We need 500,000 bottom covers a year for a small servo. Each closes the case, backs the parts above and grips the lead. Datum: base, middle of the footprint; nothing passes below z 0. The case, 23.1×11.9 mm, meets it at z 7.6 and has 1.4 mm holes at (±10.2, ±4.6). Screws of 1.2 mm use (−10.2, 4.6) and (10.2, −4.6); their heads, 2.3×1.0, bear at z 3.4 and 1.2. A motor 10 mm round, flats 8 apart in x, stands at x 5.7 with its foot at z 2.2. Below that its bush, 3.6 mm round, reaches z 1.7 and its two tags, at (5.7, ±3.6), reach z 1.2; 0.5 mm wires run from them along the floor and up to the board at (0.2, ±3.6). A board 9.6 mm wide, from x −10.45 to 1.3, with both corners at x −10.45 cut off 2.55 mm each way, lies at z 7.6 and passes on a 45 N push at (−5.6, ±4); keep |y| < 3.5 free for its components. At x −11.55 the case's tongue, 5.2 wide at the seam, 1 thick, sides leaning 3°, ends at z 3.1 and slopes up 30° inward, above three 1.1 mm cores.

The cover is an ABS moulding with 1 mm walls, eased to 0.85 mm beside the motor, and half a degree of draft. Everything it has to support becomes a rib or shelf off its walls and floor.

Two ribs, 1 mm wide at the top, take the 45 N. The board bears on 0.8 mm of each, so the mean pressure is 45 / 1.6 = 28 MPa, and more at their inner ends. They stop at y = ±4.0, clear of the components. Under the motor, one rib and two corner shelves end at z 2.1, so they back it with 0.1 mm to spare and don't hold the seam open.

Corner reliefs, 2.6 mm square in plan, keep the screw heads above the base. The two corners without screws get 1.25 mm pegs that locate the case.

The tongue enters a slot 0.15 mm wider than itself. The slot's floor lies parallel to the tongue's end and 0.9 mm away, which squeezes each core by 18%. Because the slot's sides lean, the mould halves can shut on them without a slide.

The part in FreeCAD (millimetres):

```python
"""Bottom cover."""

import FreeCAD as App
import Part
from FreeCAD import Vector
from math import radians, tan

CASE_L, CASE_W, CASE_R = 23.1, 11.9, 0.25
LOWER_SEAM = 7.6
UPPER_SEAM = 15.2
EDGE = 0.12
DRAFT = 0.5
WALL = 1.0
ROOM_L, ROOM_W = CASE_L - 2 * WALL, CASE_W - 2 * WALL
ROOM_CORNER = 2.55  # the filled corners carry the screws
SCALLOP_D = 10.2  # the walls are eased round the motor
RIB = 1.0
LEAD_IN, INSIDE_R = 0.3, 0.3
SLIP = 0.15
BACKING = 0.1  # between the bottom cover and what it traps
OUTPUT_X = -5.6
MOTOR_X = 5.7
DECK_T = 1.0
DECK_TOP = UPPER_SEAM
DECK_UNDER = DECK_TOP - DECK_T
TONGUE_W, TONGUE_END, TONGUE_LEAN = 5.2, 3.1, 3  # the mould's halves shut on the leaning sides of its slot
JAW_ANGLE, JAW_GAP, JAW_W = 30, 0.9, 4.0  # tongue and bottom cover squeeze the lead between sloping jaws
RIB_X, RIB_Y = 0.9, 4.35  # ribs that hold the board's inner end
BEVEL_X, BEVEL_ANGLE = -6.7, 30
RELIEF, RELIEF_R = 2.6, 1.0
RELIEF_H = {-1: 3.4, 1: 1.2}  # at the lead end and at the motor end
PEG_D, PEG_H = 1.25, 1.5
REST_X, REST_W = 2.5, 3.0  # rib under the motor
FOOT_RIB_Y = 4.0  # the ribs that take the push stop short of the board's components
SCREW_INSET = 1.35
SCREW_X, SCREW_Y = CASE_L / 2 - SCREW_INSET, CASE_W / 2 - SCREW_INSET
SCREW_CORNERS, PEG_CORNERS = ((-1, 1), (1, -1)), ((-1, -1), (1, 1))
SCREW_HOLE_D = 1.3
MOTOR_D = 10.0
MOTOR_FLATS = 8.0
MOTOR_L = 12.0
MOTOR_FOOT = DECK_UNDER - MOTOR_L


def taper(height):
    """What the draft takes off one side over a height."""
    return height * tan(radians(DRAFT))


def corners(which, z=0.0):
    return [Vector(sx * SCREW_X, sy * SCREW_Y, z) for sx, sy in which]


def rounded_rectangle(length, width, radius, centre):
    """A horizontal rectangle with round corners, as a wire."""
    x, y = length / 2, width / 2
    k = radius * (1 - 0.5**0.5)
    arcs = []
    for sx, sy in ((1, 1), (-1, 1), (-1, -1), (1, -1)):
        points = [
            centre + Vector(sx * x, sy * (y - radius), 0),
            centre + Vector(sx * (x - k), sy * (y - k), 0),
            centre + Vector(sx * (x - radius), sy * y, 0),
        ]
        if sx * sy < 0:
            points.reverse()
        arcs.append(points)
    edges = []
    for i, (start, middle, end) in enumerate(arcs):
        edges.append(Part.Arc(start, middle, end).toShape())
        edges.append(Part.makeLine(end, arcs[(i + 1) % 4][0]))
    return Part.Wire(edges)


def drafted_box(length, width, height, centre):
    """A box that narrows from its centred start; a negative height goes down."""
    wires = []
    for z, inset in ((0, 0), (height, taper(abs(height)))):
        x, y = length / 2 - inset, width / 2 - inset
        points = [centre + Vector(sx * x, sy * y, z) for sx, sy in ((1, 1), (-1, 1), (-1, -1), (1, -1))]
        wires.append(Part.makePolygon(points + points[:1]))
    return Part.makeLoft(wires, True, True)


def corner_blocks(end, reach, radius, height):
    """Upright blocks on the two corners of one end of the case."""
    blocks = []
    for side in (-1, 1):
        centre = Vector(end * CASE_L / 2, side * CASE_W / 2, 0)
        outline = rounded_rectangle(2 * reach, 2 * reach, radius, centre)
        blocks.append(Part.Face(outline).extrude(Vector(0, 0, height)))
    return blocks


def room_outline(z, inset=0.0):
    """The inside of the case, with its four filled corners."""
    x, y = ROOM_L / 2 - inset, ROOM_W / 2 - inset
    c = ROOM_CORNER - inset * (2 - 2**0.5)
    points = [
        Vector(x, y - c, z),
        Vector(x - c, y, z),
        Vector(c - x, y, z),
        Vector(-x, y - c, z),
        Vector(-x, c - y, z),
        Vector(c - x, -y, z),
        Vector(x - c, -y, z),
        Vector(x, c - y, z),
    ]
    return Part.makePolygon(points + points[:1])


def motor_space(x=0.0, grow=0.0):
    """The drafted space for the motor, from its foot to the seam."""
    height = LOWER_SEAM - MOTOR_FOOT
    radius = (MOTOR_D + grow) / 2
    barrel = Part.makeCone(radius - taper(height), radius, height, Vector(x, 0, MOTOR_FOOT))
    flats = drafted_box(MOTOR_FLATS + grow, 2 * MOTOR_D, -height, Vector(x, 0, LOWER_SEAM))
    return barrel.common(flats)


def base_bevel(rise=0.0):
    """The plane on which the base rises toward the lead end."""
    turn = App.Rotation(Vector(0, 1, 0), BEVEL_ANGLE)
    return App.Placement(Vector(BEVEL_X, 0, 0) + turn.multVec(Vector(0, 0, rise)), turn)


def lead_jaw(drop=0.0):
    """The plane of the tongue's end, which rises inward along its x."""
    turn = App.Rotation(Vector(0, 1, 0), -JAW_ANGLE)
    return App.Placement(Vector(-CASE_L / 2, 0, TONGUE_END) + turn.multVec(Vector(0, 0, -drop)), turn)


def above(plane):
    """A block that fills the space above a plane."""
    size = 4 * CASE_L
    block = Part.makeBox(size, size, size, Vector(-size / 2, -size / 2, 0))
    block.Placement = plane
    return block


def tongue_outline(x, play=0.0):
    """The tongue, or its slot, seen from the lead end; it narrows downward from the seam."""
    top = (TONGUE_W + play) / 2
    foot = top - LOWER_SEAM * tan(radians(TONGUE_LEAN))
    points = [Vector(x, -top, LOWER_SEAM), Vector(x, top, LOWER_SEAM), Vector(x, foot, 0), Vector(x, -foot, 0)]
    return Part.Face(Part.makePolygon(points + points[:1]))


def bottom_room():
    """The room inside the bottom cover, round its ribs and shelves."""
    outlines = [room_outline(LOWER_SEAM), room_outline(WALL, taper(LOWER_SEAM - WALL))]
    room = Part.makeLoft(outlines, True, True).common(above(base_bevel(WALL)))
    room = room.makeFillet(INSIDE_R, [e for e in room.Edges if e.BoundBox.ZMin < LOWER_SEAM - EDGE])
    room = room.fuse(motor_space(MOTOR_X, SCALLOP_D - MOTOR_D)).removeSplitter()
    # Shelves over the corner reliefs; those at the motor end back the motor
    solids = []
    for end, top in ((-1, RELIEF_H[-1] + WALL), (1, MOTOR_FOOT - BACKING)):
        solids += corner_blocks(end, RELIEF + WALL, RELIEF_R + WALL, top)
    solids.append(Part.makeBox(RIB, REST_W, MOTOR_FOOT - BACKING, Vector(REST_X - RIB / 2, -REST_W / 2, 0)))
    # Ribs under the board; those at OUTPUT_X take the push that it passes on
    for x, y in ((RIB_X, RIB_Y), (OUTPUT_X, FOOT_RIB_Y)):
        for side in (-1, 1):
            solids.append(
                drafted_box(
                    RIB + 2 * taper(LOWER_SEAM),
                    CASE_W - 2 * y + 2 * taper(LOWER_SEAM),
                    LOWER_SEAM,
                    Vector(x, side * CASE_W / 2, 0),
                )
            )
    for solid in solids:
        room = room.cut(solid)
    return room


def bottom_skin():
    """The outside of the bottom cover."""
    outlines = []
    for z, inset in ((LOWER_SEAM, EDGE), (LOWER_SEAM - EDGE, taper(EDGE)), (0, taper(LOWER_SEAM))):
        outlines.append(rounded_rectangle(CASE_L - 2 * inset, CASE_W - 2 * inset, CASE_R - inset, Vector(0, 0, z)))
    skin = Part.makeLoft(outlines, True, True).common(above(base_bevel()))
    # Corner reliefs for the screw heads
    for end, height in RELIEF_H.items():
        for block in corner_blocks(end, RELIEF, RELIEF_R, height):
            skin = skin.cut(block)
    return skin


cover = bottom_skin().cut(bottom_room())

# Slot for the tongue and way for the lead; their floor is the lower jaw of the grip
lead_end = Vector(-CASE_L / 2, 0, LOWER_SEAM)
slot = drafted_box(2 * (WALL + 2 * SLIP), TONGUE_W + SLIP, -LOWER_SEAM, lead_end)
slot = slot.fuse(drafted_box(2 * RELIEF, JAW_W, -LOWER_SEAM, lead_end)).removeSplitter()
slot = slot.common(tongue_outline(-CASE_L / 2 - RELIEF, SLIP).extrude(Vector(2 * RELIEF, 0, 0)))
slot = slot.common(above(lead_jaw(JAW_GAP)))
cover = cover.cut(slot)

# Screw holes and locating pegs
for point in corners(SCREW_CORNERS):
    cover = cover.cut(Part.makeCylinder(SCREW_HOLE_D / 2, LOWER_SEAM, point))
for point in corners(PEG_CORNERS, LOWER_SEAM):
    cover = cover.fuse(Part.makeCylinder(PEG_D / 2, PEG_H, point))
cover = cover.removeSplitter()
peg_tops = [e for e in cover.Edges if e.BoundBox.ZMin > LOWER_SEAM + PEG_H / 2]
cover = cover.makeChamfer(LEAD_IN / 2, peg_tops)

result = cover
Part.show(result)
```
